A 60 mm square servo motor stands partly out of a window in the side of a robot's elbow and needs a cover that seals to IP54 and takes knocks from careless handling. The milled pad round the window is 194 × 90 mm, and its centre is the datum. The window is about 168 × 72. The motor and its bracket reach 16.3 mm above the pad, over x = -62 to +54 and z = ±30. M4 threads, 10 deep, are at x = ±86 with z = ±40.5, and at (0, +40.5), in the middle of the upper edge. Between pad and cover goes a gasket, 0.8 mm thick when squeezed. Yearly need: 300.

The motor stands out, so the cover is a shallow bowl: 25 mm high, with an 8 mm rim that matches the pad and sides that slope in to a 188 × 68 top. A sloping side lets a knock glance off.

Sand casting in A356 gives this shape with no weld to seal. The rim is faced, and the cover is drilled and painted.

The inside is 21 mm deep under a 4 mm roof. With the gasket that leaves 5.5 mm over the motor's bracket. The inner walls have 8° of draft, which lets the pattern leave the sand easily. Beside the motor's outer corners about 2 mm is still free.

The five M4 screws sit in Ø8 counterbores that go down to 7 mm of metal, so M4 × 16 screws are long enough and their heads are sunk into the slope, all but the outer edge, which stands just under 1 mm out of it.

The part in CadQuery (millimetres):

```python
"""Side cover. The origin is the middle of its rim, on the gasket; x is the brief's, y points down, against the brief's z, and z points away from the pad."""

import math
import cadquery as cq

DRAFT = 1  # degrees, on sand-cast walls
STOCK = 3  # on cast faces that are machined
CLEAR = {3: 3.4, 4: 4.5, 5: 5.5, 6: 6.6, 8: 9, 10: 11, 12: 13.5, 16: 18}

BARREL_ROOM_X = (-62, 110)
SIDE_PAD = (194, 90)
SIDE_WINDOW_H = 72
SIDE_COVER_H, SIDE_COVER_FACE, SIDE_COVER_RIM = 25, (188, 68), 8
SIDE_COVER_SCREWS = [(-86, -40.5), (0, -40.5), (86, -40.5), (-86, 40.5), (86, 40.5)]


def rounded(w, h, r):
    return cq.Sketch().rect(w, h).vertices().fillet(r)


def side_cover_body():
    height = STOCK + SIDE_COVER_RIM
    inset = height * math.tan(math.radians(DRAFT))
    rim = (
        cq.Workplane("XY", origin=(0, 0, -STOCK))
        .placeSketch(rounded(*SIDE_PAD, 5))
        .extrude(height, taper=DRAFT)
    )
    rim_top = rounded(SIDE_PAD[0] - 2 * inset, SIDE_PAD[1] - 2 * inset, 5 - inset)
    face = rounded(*SIDE_COVER_FACE, 4)
    dome = (
        cq.Workplane("XY", origin=(0, 0, SIDE_COVER_RIM))
        .placeSketch(rim_top, face.moved(cq.Location(cq.Vector(0, 0, SIDE_COVER_H - SIDE_COVER_RIM))))
        .loft(ruled=True)
    )
    return rim.union(dome).faces(">Z").edges().fillet(2)


def side_cover_room():
    length = BARREL_ROOM_X[1] - BARREL_ROOM_X[0]
    return (
        cq.Workplane("XY", origin=(0, 0, -STOCK))
        .placeSketch(rounded(length + 6, SIDE_WINDOW_H - 2, 6))
        .extrude(STOCK + SIDE_COVER_H - 4, taper=8)
        .faces(">Z")
        .edges()
        .fillet(3)
    )


# A cast cover, faced at its rim on z = 0
machined = cq.Workplane("XY").box(SIDE_PAD[0] + 10, SIDE_PAD[1] + 10, 2 * STOCK, centered=(True, True, False)).translate((0, 0, -2 * STOCK))

result = (
    side_cover_body()
    .cut(side_cover_room())
    .cut(machined)
    .faces(">Z")
    .workplane(origin=(0, 0, SIDE_COVER_H))
    .pushPoints(SIDE_COVER_SCREWS)
    .cboreHole(CLEAR[4], 8, SIDE_COVER_H - 7)
)
```
